Two of these catches keep a mower's battery hatch shut against its foam gasket, and the owner works them with wet or gloved fingers, without tools. Each turns a quarter turn between fixed stops on a 6 mm spigot, 4.1 mm high, under a screwed 11 mm washer; the spigot's foot is level with the shut hatch's face, and the hatch's edge runs 7 mm from its axis. Until it is pressed home the gasket holds the hatch about 1 mm proud, and then pushes on each catch with some 20 N, outdoors, at a rate of 40,000 pieces a year.

Sliding under load without grease suggests acetal, moulded in one piece. The body is 4 mm thick on a 4.1 mm spigot, so the washer keeps it but can't clamp it, and a 6.35 mm bore lets it turn freely.

The arm reaches 16 mm from the axis, 9 mm over the hatch. It is 9 mm wide. With 20 N acting 5 mm from the hub, it bends with 100 N mm. The bevel underneath leaves the section a modulus of some 20 mm³, so that is 100 / 20 = 5 MPa. Acetal creeps a little at that, but over a season so short an arm gives only about 0.01 mm more, and the hatch stays shut.

Its underside is bevelled all round over the first millimetre of height. This ramp is no higher than the hatch stands proud, so the owner must first push the hatch in with a thumb, to about 0.7 mm proud, or the arm's upright side butts against its edge. As the arm turns, the ramp then rides up on the hatch and presses it down the rest of the way. The mould parts at the top of the ramp, which keeps the sliding edge simple. A rib 6 mm high on the arm gives the fingers a grip and shows which way the catch lies.

The part in CadQuery (millimetres):

```python
"""Toggle. Its arm lies along x; the arm's ramps ride up onto the hatch and squeeze the gasket."""

import math
import cadquery as cq


def slope(degrees):
    return math.tan(math.radians(degrees))


def oblong(length, width, radius):
    return cq.Sketch().rect(length, width).vertices().fillet(radius)


def pad(x, y, z0, z1, length, width, radius, draft=1.0):
    """An oblong block or core, length x width at z1, that widens by its draft towards z0."""
    more = abs(z1 - z0) * slope(draft)
    root = oblong(length + 2 * more, width + 2 * more, radius + more)
    top = oblong(length, width, radius)
    return (
        cq.Workplane("XY")
        .placeSketch(root.moved(cq.Location((x, y, z0))), top.moved(cq.Location((x, y, z1))))
        .loft(ruled=True)
    )


TOGGLE_T = 4
TOGGLE_W = 9
SPIGOT_D = 6.1
TOGGLE_ARM, TOGGLE_RAMP = 16, 1

arm = [
    oblong(TOGGLE_ARM - by, TOGGLE_W - 2 * by, 2).moved(cq.Location(((TOGGLE_ARM - by) / 2, 0, z)))
    for z, by in ((0, 2), (TOGGLE_RAMP, 0), (TOGGLE_T, 0.06))
]

toggle = (
    cq.Workplane("XZ")
    .polyline([(0, 0), (6.3, 0), (6.5, TOGGLE_RAMP), (6.44, TOGGLE_T), (0, TOGGLE_T)])
    .close()
    .revolve(360, (0, 0, 0), (0, 1, 0))
    .union(cq.Workplane("XY").placeSketch(*arm).loft(ruled=True))
    .union(pad(TOGGLE_ARM - 4.8, 0, TOGGLE_T - 1, TOGGLE_T + 6, 8, 2.2, 1, 2))
    .cut(cq.Workplane("XY", origin=(0, 0, -1)).circle((SPIGOT_D + 0.25) / 2).extrude(TOGGLE_T + 2))
)

result = toggle
```
